This part is the foundation and the ballast of a table-top ball launcher. Datum: the column's axis, x across, y to the rear.

- Four rubber feet screw on from below at (±59, −92) and (±59, 88). Their M4 screws reach 7 mm in.
- Four steel standoffs with 8 mm long M4 studs stand on top at (±15.5, −62) and (±15.5, 0). They bring down a tilting moment of 4 N m, which pulls each front stud with about 32 N.
- A 56 x 44 mm circuit board, centred at (0, −31), must come out downward. Its 84 x 58 mm hatch closes the way from below with two M4 screws at (±36, −31), which reach 5.5 mm in.
- A plastic shell covers the part. It leaves 150.8 x 219 mm, centred at y = −2, and 17.7 mm of height down to its lower edge, of which the hatch takes 2.5 mm.

To keep the launcher upright we need at least 2.5 kg here. Dry indoor use; 2,000 a year.

Weight decides this part, not strength: 32 N a stud is nothing to a steel plate. Steel gives the most weight for little money in a room only 15 mm high.

I fill the plan nearly to the shell, 150 x 214 mm with 10 mm corners, and cut a 60 x 48 mm opening that leaves the board 2 mm all round. The hatch still overlaps it by 12 mm at the sides and 5 mm at the ends. That leaves 29,100 mm², so 12.7 mm of S235 weighs 29,100 × 12.7 × 7.85 × 10⁻⁶ = 2.9 kg.

The outline is a flat laser cut without bends. All ten holes are M4, tapped right through in one jig: one drill, one tap, no blind depths to watch, and no loose nuts under the shell. The thickness takes the 8 mm studs in full. Paint keeps rust off.

The part in CadQuery (millimetres):

```python
"""Base plate."""

import cadquery as cq

FEET = [(x, y) for x in (-59, 59) for y in (-92, 88)]
BASE_Y = -2
PLATE_W, PLATE_L, PLATE_T, PLATE_R = 150, 214, 12.7, 10  # steel plate under the shell: it carries the column and keeps the robot upright at full tilt
PILLARS = [(x, y) for x in (-15.5, 15.5) for y in (-62, 0)]  # the standoffs
BOARD_Y = -31
BAY_W = 60
BAY_L = 48
HATCH_SCREWS = [(x, BOARD_Y) for x in (-36, 36)]

board_bay = (
    cq.Workplane("XY")
    .center(0, BOARD_Y)
    .rect(BAY_W, BAY_L)
    .extrude(PLATE_T)
    .edges("|Z")
    .fillet(3)
)

plate = (
    cq.Workplane("XY")
    .center(0, BASE_Y)
    .rect(PLATE_W, PLATE_L)
    .extrude(PLATE_T)
    .edges("|Z")
    .fillet(PLATE_R)
    .cut(board_bay)
    .faces(">Z")
    .workplane(origin=(0, 0, PLATE_T))
    .pushPoints(FEET + PILLARS + HATCH_SCREWS)
    .cskHole(4, 4 + 2 * 0.3, 90)
)

result = plate
```
